Inside our optical plug the circuit board rests on a ledge of the lower shell, held by nothing but pressure from above. Soft thermal pads under its chips, 114 mm² in all, push it up off the ledge. One pad of the same kind above it, 67 mm², pushes it down. This part must make up the difference near the front of the board.

It sits on the board's upper face, under a flat pedestal of the cover measuring 9 × 3 mm with 1 mm corners. The closed gap there is 1.15 mm, and every pad is squeezed by 23%. It carries no heat, must stay in place while the cover is swung down, and lives at up to about 85 °C. Quantity: one a plug, 100,000 a year.

The upward pads have 47 mm² more area than the one pushing down. This part has only 26 mm² under its pedestal, so it must press at least 1.8 times as hard per unit of area, and about 2.6 times to keep the board's front from tipping up. Another soft thermal pad would let the board lift.

I therefore take solid silicone of 40 Shore A, which is firmer than gap-filling pad and stands the temperature. It is 9 × 3 mm to match the pedestal, and 1.5 mm thick, so the 1.15 mm gap squeezes it by 0.35 mm. An adhesive back holds it on the board while the cover swings. Die cutting from sheet suits so plain an outline. The holding force should be measured on first samples.

The part in CadQuery (millimetres):

```python
"""Board cushion."""

import cadquery as cq

PAD_T = 1.5
PAD_R = 1
CUSHION = (9, 3)


size = CUSHION
thickness = PAD_T
r = PAD_R

sheet = (
    cq.Workplane("XY")
    .rect(size[0], size[1])
    .extrude(thickness)
    .edges("|Z")
    .fillet(r)
)

result = sheet
```
